A brush deck in a floor scrubber is raised 30 mm and lowered 10 mm on two parallel links, 70 mm long, and a pair of these parts joins the links and the lifting rod to the deck's stainless hood. Take the hood's top rear edge as datum, at the point where the two faces would meet, since the bend has a 4 mm outside radius: at working height the 8 mm link pins are 17.6 mm aft, one 13 mm above and one 31 mm below, and the rod's 8 mm pin is 108 mm forward and 15 mm up. The links' far ends are 15 mm higher than these pins, while the rod only moves vertically. Two spacers between the pair have tenons 10 × 3 mm, lying flat, 12 and 82 mm forward and 12 mm up. The chassis leaves 25 mm above the hood when the deck is up. The rod can pull with 400 N, water and detergent run over everything, and 8,000 are needed a year.

All the work lies in one plane, so this is a flat plate, laser-cut from 3 mm stainless 304 that welds to the hood and stands the detergent. It is L-shaped: 131 mm of edge sit on the hood's top and 38 mm against its rear wall, on either side of the bend, which gives long welds near both loads.

The links swing in an arc, so the deck moves fore and aft by 70 − √(70² − 25²) = 4.6 mm while the rod doesn't. The rod's pin therefore runs in a slot 14.6 long, not a round hole. The strip above the slot is 4.8 mm high. Half of 400 N across it gives about 60 MPa.

The top edge is 24 mm above the hood, 1 mm under the limit. The link holes are reamed to 8.2. Mortises of 10.2 × 3.2 take the tenons, so the holes of a pair line up before welding.

CAD program (CadQuery, mm):

```python
"""Deck cheek. y runs forward from the drive axle and z up from the floor; the hood's top rear edge is at y = 88, z = 84."""

import math
import cadquery as cq

PLATE = 3
HOOD_Y = (88, 280)
HOOD_Z = 84
LINK = 70
LINK_DROP = 15
LINK_Z = (68, 112)
SPACERS, TENON = [(100, 96), (170, 96)], 10  # y, z
LINK_RUN = math.sqrt(LINK ** 2 - LINK_DROP ** 2)
TOWER_Y, JACK_Y, JACK_Z = 2, 196, 99
SINK = 10


def link_ends():
    """Where the two links of a lift meet what they carry."""
    return [(TOWER_Y + LINK_RUN, z - LINK_DROP) for z in LINK_Z]


def pin_slot():
    """The rod's pin runs in a slot: the links' swing fore and aft, plus 10 for the pin and 1 mm of play at each end."""
    shortest = math.sqrt(LINK ** 2 - (LINK_DROP + SINK) ** 2)
    middle = JACK_Y + LINK_RUN - (LINK + shortest) / 2
    return (
        cq.Workplane("YZ")
        .center(middle, JACK_Z)
        .rect(LINK - shortest + 10, 8.3)
        .extrude(PLATE)
        .edges("|X")
        .fillet(4)
    )


def make_deck_cheek():
    cheek = (
        cq.Workplane("YZ")
        .polyline([(59, 42), (HOOD_Y[0], 42), (HOOD_Y[0], HOOD_Z), (223, HOOD_Z), (211, 108), (59, 108)])
        .close()
        .extrude(PLATE)
        .edges("|X")
        .edges("<Y or >Z")
        .fillet(8)
    )
    link_holes = cq.Workplane("YZ").pushPoints(link_ends()).circle(8.2 / 2).extrude(PLATE)
    mortises = cq.Workplane("YZ").pushPoints(SPACERS).rect(TENON + 0.2, PLATE + 0.2).extrude(PLATE)
    return cheek.cut(link_holes).cut(pin_slot()).cut(mortises)


result = make_deck_cheek()
```
